The body of a beer tap joins the inlet, valve, handle, flow control and spout. Positions run forward from its rear face along the barrel's axis; the handle is up.

- Inlet spigot: 21.4 mm, 8.5 mm deep, with 24 locking teeth from 5.3 mm; held by an M30 x 1.5 nut reaching 9.5 mm.
- Sliding flow cone: 15.92 mm guide, working between 8 and 31 mm.
- Flow spindle: across the barrel at 22 mm, 12.42 mm thick from 10 to 28.8 mm off axis; 5 mm pin, 2 mm eccentric, swinging 150°; M16 x 1 cap.
- Valve shaft: 9.92 mm; its seal closes forward at 47 mm.
- Spout: M10 x 1, from 51.5 mm, downward and 20° forward.
- Handle lever: 14 mm ball, 15 mm above the axis at 67.5 mm; M18 x 1 bonnet.
- Screwed M12 x 1 plug at the nose, 91 mm.
- 6 bar test; up to 1.4 kN sideways from the ball.
- The spout must drain when shut.
- 30,000 a year.

Four bosses on one pressure-tight barrel suit a hot forging in brass CW617N, and 30,000 a year pays for the dies. Barrel, handle boss and spout boss share one plane, which becomes the parting. The two side bosses point along the die's draw and taper 2° a side. Blends are 2 mm.

The bore steps down from the rear: 21.5 mm socket, 16 mm guide, then a 90° seat into 10 mm. All of it can be bored from that end. The teeth are broached, and the socket opens out again behind them for 2.5 mm so the broach can run out.

The ball rests in a cone of 30° a side. Below it a 15 mm recess lets the lever swing. A 1.5 mm scallop in the recess's rear wall airs the spout when the shaft is forward, and a 3 mm hole underneath drains the recess. The spindle's port is curved, so its ends stop the pin. Polished chrome finishes the outside.

The part in FreeCAD (millimetres):

```python
"""Body, stood on end: rear face at z = 0, nose +z, handle (up) -y, spout +y, flow spindle -x."""

import FreeCAD as App
import Part
from FreeCAD import Vector
from math import asin, atan2, cos, degrees, hypot, radians, sin, sqrt, tan

COUPLING_D = 30
BONNET_D, CAP_D, PLUG_D, FINE_P = 18, 16, 12, 1  # M18 x 1, M16 x 1 and M12 x 1
RUN_OUT = 1.5  # pitches that a thread ends before a shoulder
EDGE = 0.5
BODY_L = 91
BARREL = [(29.5, 9.5), (25.5, 19.5), (22, 29), (21, 38), (21, 49), (20.5, 66), (19.5, 80), (18, 88), (16, BODY_L)]
SIDE_Z, SPOUT_Z, LEVER_Z, BLEND = 22, 51.5, 67.5, 2
SIDE_D, SIDE_DRAFT, SIDE_SHOULDER, SIDE_END, BLIND_END = 19.5, 2, 19, 29, 16.5
BOSS_D, BOSS_NECK, BOSS_TOP = 17, 14.5, 20
RIB_D, RIB_L, RIB_Y, RIB_Z, RIB_ANGLE = 6, 8, 6.5, 55, 32  # behind the handle boss, over the vent
SPOUT_ANGLE, SPOUT_BOSS_D, SPOUT_BOSS_END_D, SPOUT_BOSS_L = 20, 18, 16.5, 33
SOCKET_D, FUNNEL_FROM, FUNNEL_TO, GUIDE_D, BORE_D, SEAT_Z = 21.5, 11, 14, 16, 10, 47.5  # stepped bore, 90 degree seat
CUP_D, THROAT_D, CUP_ANGLE = 14.5, 12, 30  # the ball's seat
RECESS_D, RECESS_FROM, RECESS_TO = 15, 3.5, 8.5  # room for the lever's neck to swing
GLAND_D, GLAND_FLOOR, PORT_W, CAP_NECK_D, CAP_NECK_L = 12.5, 10, 6, 14.7, 2
OUTLET_D, OUTLET_SHIFT = 7, 0.8  # set back, to keep a land between it and the open shaft's slot
VENT_D, VENT_W, VENT_DEPTH = 11, 3, 1.5  # a scallop in the recess airs the spout when the tap is shut; the opening shaft covers it
VENT_OFFSET = (RECESS_D - VENT_D) / 2 + VENT_DEPTH
AIR_D, AIR_END = 3, 12.5  # under the lever: airs the vent, and drains the lever's room and the nose
TEETH = 24
TEETH_FROM = 5.5
TEETH_ROOT_D = 19
TEETH_TIP_D = 21.4
TEETH_BORE_D = 19.8
PLUG_RECESS_D = 14
PLUG_HEAD = 2
PLUG_SEAL_L = 4.5
PLUG_L = 8.5
SPOUT_D = 10
SPOUT_IN = 10  # M10 x 1
PIVOT = 15
BALL_D = 14
ECCENTRIC = 2
PIN_D = 5
FLOW_LEAST = -60
FLOW_MOST = 90
SPIGOT_L = 8.5
HANDLE_AXIS = App.Placement(Vector(0, 0, LEVER_Z), App.Rotation(Vector(1, 0, 0), 90))
SIDE_AXIS = App.Placement(Vector(0, 0, SIDE_Z), App.Rotation(Vector(0, 1, 0), -90))
BLIND_AXIS = App.Placement(Vector(0, 0, SIDE_Z), App.Rotation(Vector(0, 1, 0), 90))
SPOUT_AXIS = App.Placement(Vector(0, 0, SPOUT_Z), App.Rotation(Vector(1, 0, 0), SPOUT_ANGLE - 90))


def placed(shape, at):
    """The shape, set on an axis."""
    shape.Placement = at
    return shape


def turned(*corners, at=App.Placement()):
    """Turned shape. Corners of its half section are (diameter, z)."""
    points = [Vector(d / 2, 0, z) for d, z in corners]
    section = Part.Face(Part.makePolygon(points + points[:1]))
    return placed(section.revolve(Vector(0, 0, 0), Vector(0, 0, 1), 360), at)


def side_d(x):
    return SIDE_D - 2 * x * tan(radians(SIDE_DRAFT))


def core_d(d, pitch):
    """Bore for an inside thread."""
    return round(d - pitch, 1)


def thread_end(d, pitch, floor):
    """Corners of the plain bore behind an inside thread, from its floor outward."""
    bore, z = core_d(d, pitch), floor + RUN_OUT * pitch
    return [(bore, floor), (bore, z), (d, z)]


def polar(r, angle, z=0):
    return Vector(r * cos(radians(angle)), r * sin(radians(angle)), z)


def serration():
    """Tips and roots of the coupling's teeth, in turn."""
    return [polar((TEETH_ROOT_D if k % 2 else TEETH_TIP_D) / 2, 180 * k / TEETH, TEETH_FROM) for k in range(2 * TEETH)]


def port_ends():
    """Angles of the centres of the port's two round ends, which stop the eccentric pin."""
    short = 2 * degrees(asin((PORT_W - PIN_D) / 4 / ECCENTRIC))
    return 90 - FLOW_MOST + short, 90 - FLOW_LEAST - short


def make_body_form():
    """The barrel with its four bosses, as the forging dies shape them."""
    points = [polar(d / 2, 45, z) for d, z in BARREL]
    curve = Part.BSplineCurve()
    curve.interpolate(points)
    top, bottom = Vector(0, 0, BODY_L), Vector(0, 0, BARREL[0][1])
    section = Part.Wire([
        curve.toShape(),
        Part.LineSegment(points[-1], top).toShape(),
        Part.LineSegment(top, bottom).toShape(),
        Part.LineSegment(bottom, points[0]).toShape(),
    ])
    form = Part.Face(section).revolve(Vector(0, 0, 0), Vector(0, 0, 1), 360)
    form = form.fuse(placed(Part.makeCylinder(BOSS_D / 2, BOSS_NECK), HANDLE_AXIS))
    form = form.fuse(placed(Part.makeCone(SPOUT_BOSS_D / 2, SPOUT_BOSS_END_D / 2, SPOUT_BOSS_L), SPOUT_AXIS))
    for at, end in ((SIDE_AXIS, SIDE_SHOULDER), (BLIND_AXIS, BLIND_END)):
        form = form.fuse(placed(Part.makeCone(SIDE_D / 2, side_d(end) / 2, end), at))
    seams = [e for e in form.Edges if isinstance(e.Curve, Part.BSplineCurve) and e.Length < BODY_L - 10]
    form = form.makeFillet(BLEND, seams)
    blind_face = max(form.Faces, key=lambda f: f.CenterOfMass.x)
    form = form.makeFillet(1, blind_face.Edges)
    rib_axis = App.Placement(Vector(0, -RIB_Y, RIB_Z), App.Rotation(Vector(1, 0, 0), RIB_ANGLE))
    return form.fuse(placed(Part.makeCylinder(RIB_D / 2, RIB_L), rib_axis))


def cup_heights():
    """Where the cone that carries the ball begins and ends."""
    floor = PIVOT - (BALL_D / 2 - THROAT_D / 2 * cos(radians(CUP_ANGLE))) / sin(radians(CUP_ANGLE))
    return floor, floor + (CUP_D - THROAT_D) / 2 / tan(radians(CUP_ANGLE))


(flare_d, flare_z), (cup_floor, cup_wall) = BARREL[0], cup_heights()
body = make_body_form()

# threads for coupling nut, bonnet and spindle cap
body = body.fuse(turned(
    (0, 0), (COUPLING_D - 2, 0), (COUPLING_D, 1), (COUPLING_D, flare_z - 1), (flare_d, flare_z), (0, flare_z)))
body = body.fuse(turned(
    (0, BOSS_NECK), (BOSS_D, BOSS_NECK), (BONNET_D, BOSS_NECK + 1), (BONNET_D, BOSS_TOP - EDGE),
    (BONNET_D - 2 * EDGE, BOSS_TOP), (0, BOSS_TOP), at=HANDLE_AXIS))
body = body.fuse(turned(
    (0, SIDE_SHOULDER), (CAP_NECK_D, SIDE_SHOULDER), (CAP_NECK_D, SIDE_SHOULDER + CAP_NECK_L),
    (CAP_D, SIDE_SHOULDER + CAP_NECK_L), (CAP_D, SIDE_END - EDGE), (CAP_D - 2 * EDGE, SIDE_END), (0, SIDE_END),
    at=SIDE_AXIS))

# socket, serration with room for its broach, funnel, compensator guide, seat and shaft bore
body = body.cut(turned(
    (0, 0), (SOCKET_D + 1, 0), (SOCKET_D, 1.2), (SOCKET_D, TEETH_FROM), (TEETH_BORE_D, TEETH_FROM),
    (TEETH_BORE_D, SPIGOT_L), (SOCKET_D, SPIGOT_L), (SOCKET_D, FUNNEL_FROM), (TEETH_BORE_D, FUNNEL_FROM),
    (GUIDE_D, FUNNEL_TO), (GUIDE_D, SEAT_Z - (GUIDE_D - BORE_D) / 2), (BORE_D, SEAT_Z), (BORE_D, BODY_L), (0, BODY_L)))
teeth = serration()
body = body.cut(Part.Face(Part.makePolygon(teeth + teeth[:1])).extrude(Vector(0, 0, SPIGOT_L - TEETH_FROM)))

# the plug's recess, seal bore and thread
head, seal, floor = BODY_L - PLUG_HEAD, BODY_L - PLUG_SEAL_L, BODY_L - PLUG_L - 2 * RUN_OUT * FINE_P
body = body.cut(turned(
    (0, floor), *thread_end(PLUG_D, FINE_P, floor), (PLUG_D, seal), (GLAND_D, seal), (GLAND_D, head - EDGE),
    (GLAND_D + 0.4, head), (PLUG_RECESS_D, head), (PLUG_RECESS_D, BODY_L), (0, BODY_L)))

# ball seat, air hole and vent
lever_room = turned(
    (0, -AIR_END), (AIR_D, -AIR_END), (AIR_D, RECESS_FROM), (RECESS_D, RECESS_FROM), (RECESS_D, RECESS_TO),
    (THROAT_D, RECESS_TO), (THROAT_D, cup_floor), (CUP_D, cup_wall), (CUP_D, BOSS_TOP), (0, BOSS_TOP), at=HANDLE_AXIS)
vent_axis = HANDLE_AXIS.multiply(App.Placement(Vector(0, -VENT_OFFSET, RECESS_FROM), App.Rotation()))
vent = placed(Part.makeCylinder(VENT_D / 2, VENT_W), vent_axis)
body = body.cut(lever_room.fuse(vent).removeSplitter())

# spindle gland, and the curved port in its floor
body = body.cut(turned(
    (0, GLAND_FLOOR), (GLAND_D, GLAND_FLOOR), (GLAND_D, SIDE_END - 1), (GLAND_D + 0.7, SIDE_END), (0, SIDE_END),
    at=SIDE_AXIS))
first, last = port_ends()
middle, spread = (first + last) / 2, radians(last - first) / 2
outer = ECCENTRIC + PORT_W / 2
# the round ends meet in a cusp on the far side of the axis
cusp = polar(ECCENTRIC * cos(spread) - sqrt((PORT_W / 2) ** 2 - (ECCENTRIC * sin(spread)) ** 2), middle)
flank, lean = hypot(ECCENTRIC, PORT_W / 2), degrees(atan2(PORT_W / 2, ECCENTRIC))
outline = Part.Wire([
    Part.Arc(polar(outer, first), polar(outer, middle), polar(outer, last)).toShape(),
    Part.Arc(polar(outer, last), polar(flank, last + lean), cusp).toShape(),
    Part.Arc(cusp, polar(flank, first - lean), polar(outer, first)).toShape(),
])
port = placed(Part.Face(outline).extrude(Vector(0, 0, GLAND_FLOOR)), SIDE_AXIS)
body = body.cut(port)

# the spout's thread, and the outlet
floor = SPOUT_BOSS_L - SPOUT_IN - 2 * RUN_OUT * FINE_P
body = body.cut(turned(
    (0, floor), *thread_end(SPOUT_D, FINE_P, floor), (SPOUT_D, SPOUT_BOSS_L), (0, SPOUT_BOSS_L), at=SPOUT_AXIS))
outlet_axis = SPOUT_AXIS.multiply(App.Placement(Vector(0, OUTLET_SHIFT, 1), App.Rotation()))
body = body.cut(placed(Part.makeCylinder(OUTLET_D / 2, floor), outlet_axis))

result = body
Part.show(result)
```
